Four a year of this: the sliding half of a hip link that forks round two neighbouring links. Datum is the near pin; the far pin is 40 mm further on. Both are 6 mm pins, held by head and clip over a height of 30 mm. The neighbours' eyes are 18 mm high over their flanges, and the near one ends in a 7 mm radius.

In the other direction the part slides in a channel 12 mm wide and 8 mm deep, whose mouth is 51 mm from the datum. An M4 screw there, 59 mm from the datum, must fix five lengths, 7 mm apart.

A 6 mm detent pin locks the linkage through a lug on the far neighbour, 17 mm from the far pin toward the near one. The lug sweeps a radius of 23.8 mm about the far pin. When unlocked, the pin needs a place on this part. Loads: 870 N lengthwise, 15 N m upright and 30 N m sideways bending, 30 N m on the lock.

A fork at one end and a slim bar at the other, milled from one piece of 7075-T6, avoid a joint just where the bending passes.

The fork is 30 mm high to suit the pins, with an 18.2 mm gap, so each cheek is 5.9 mm. The gap begins 14 mm before the near pin, which clears the eye's 7 mm radius.

The bar is 11.94 × 8 mm and has five 4.1 mm holes at 7 mm pitch. A screw in a hole can't slip as one in a slot could. Sideways, 84 mm³ remain at a hole, so 30 N m gives 359 MPa, which 7075-T6 holds.

The lock hole is 17 mm from the far pin, where 30 N m makes 1.76 kN. Shared by two cheeks, that is 25 MPa of bearing pressure. A second hole at 27.5 mm parks the pin: its edge is then at 24.5 mm, just outside the lug's sweep, and it also misses the near eye.

CAD program (build123d, mm):

```python
"""Inner tongue. With one hole in which the lock pin locks, and one in which it is parked.
The near pin, which is the datum, stands at y = 131, and the far pin at y = 171; x is upright."""

import math
from build123d import *

HIP_BEHIND = 150
DRILL_POINT = 140
LEAD_IN = 0.5
BLEND = 3.5
SLIDING = 0.06
FORK_R = 4
LEVER_PINS = (-19, 21)  # near and far pin, from y = HIP_BEHIND
LINK_H, LINK_W = 16, 14
CLEVIS_H = 30
CLEVIS_GAP = 18.2
CLEVIS_ROOT, CLEVIS_THROAT = 22, 14  # before the first pin
PIN_D = 6
BUSH_D = 8
BUSH_ROOT_R = 1  # the most that ISO 3547 allows under the flange; both mouths of an eye are chamfered for it
LOCK_AT = 17
LOCK_PARK_AT = 27.5
LINK_SCREW_AT = 72
TONGUE_H, TONGUE_T, TONGUE_FROM, LINK_HOLES, LINK_STEP, LINK_HOLE = 12, 8, 44, 5, 7, 4.1
EYE_FROM = 104
EYE_TAPER = 7
BACK_NEAR, BACK_FAR = (HIP_BEHIND + z for z in LEVER_PINS)


def face_at(origin, outward, x=(1, 0, 0)):
    return Plane(origin, x_dir=x, z_dir=outward)


def top(z):
    return Plane.XY.offset(z)


def hole(face, spots, d, depth, lead_in=0, point=False):
    """Holes into a face, with a chamfered mouth or a drill's point."""
    down = (Align.CENTER, Align.CENTER, Align.MAX)
    with Locations(*[face.location * Pos(*spot) for spot in spots]):
        Cylinder(d / 2, depth, align=down, mode=Mode.SUBTRACT)
        if lead_in:
            Cone(d / 2, d / 2 + lead_in, lead_in, align=down, mode=Mode.SUBTRACT)
        if point:
            with Locations((0, 0, -depth)):
                Cone(0, d / 2, d / 2 / math.tan(math.radians(DRILL_POINT / 2)), align=down, mode=Mode.SUBTRACT)


def block(x, y, z, mode=Mode.ADD):
    with Locations((sum(x) / 2, sum(y) / 2, sum(z) / 2)):
        Box(x[1] - x[0], y[1] - y[0], z[1] - z[0], mode=mode)


def about(size):
    return -size / 2, size / 2


def layer(sketch, z0, z1, mode=Mode.ADD):
    extrude(top(z0) * sketch, z1 - z0, dir=(0, 0, 1), mode=mode)


def link_side(start, end):
    """A length of link seen from above, with a round end about its last pin."""
    with BuildSketch() as side:
        with Locations((end, 0)):
            Circle(LINK_W / 2)
        with Locations(((start + end) / 2, 0)):
            Rectangle(abs(end - start), LINK_W)
    return Plane.YZ * side.sketch


def bush_seats(pins):
    for way in (1, -1):
        hole(face_at((way * LINK_H / 2, 0, 0), (way, 0, 0), (0, 1, 0)), [(y, 0) for y in pins], BUSH_D, LINK_H, BUSH_ROOT_R)


def tongue(pins, clevis, overhang=0):
    """The thin half of a link, with eyes or a clevis at the given pins. The screw stands in one of a row of holes, so that two links are set alike and can't slip."""
    half, end = (TONGUE_H - SLIDING) / 2, pins[-1] + overhang + LINK_W
    high, start = (CLEVIS_H / 2, pins[0] - CLEVIS_ROOT) if clevis else (LINK_H / 2, EYE_FROM)
    edge = [(half, TONGUE_FROM), (half, start - (0 if clevis else EYE_TAPER)), (high, start), (high, end)]
    with BuildSketch() as outline:
        Polygon(*edge, *[(-x, y) for x, y in reversed(edge)], align=None)
        fillet([v for v in outline.vertices() if abs(v.Y - edge[1][1]) < 0.01 and abs(v.X) < half + 0.01], BLEND)
        if clevis:
            fillet([v for v in outline.vertices() if abs(v.Y - start) < 0.01 and abs(v.X) > high - 0.01], FORK_R)
            with Locations((0, pins[0] - CLEVIS_THROAT)):
                RectangleRounded(CLEVIS_GAP, end, BLEND, align=(Align.CENTER, Align.MIN), mode=Mode.SUBTRACT)
        with Locations((0, LINK_SCREW_AT)):
            with GridLocations(1, LINK_STEP, 1, LINK_HOLES):
                Circle(LINK_HOLE / 2, mode=Mode.SUBTRACT)
    with BuildPart() as part:
        layer(outline.sketch, *about(LINK_W))
        extrude(link_side(TONGUE_FROM, pins[-1] + overhang), CLEVIS_H, both=True, mode=Mode.INTERSECT)
        block(about(CLEVIS_H), (0, start), (-LINK_W / 2, LINK_W / 2 - TONGUE_T), Mode.SUBTRACT)
        if clevis:
            hole(Plane.YZ.offset(high), [(y, 0) for y in pins], PIN_D, CLEVIS_H, LEAD_IN)
        else:
            bush_seats(pins)
    return part.part


plain = tongue([BACK_NEAR, BACK_FAR], clevis=True)
with BuildPart() as part:
    add(plain)
    hole(Plane.YZ.offset(CLEVIS_H / 2), [(BACK_FAR - at, 0) for at in (LOCK_AT, LOCK_PARK_AT)], PIN_D, CLEVIS_H, LEAD_IN)

result = part.part
```
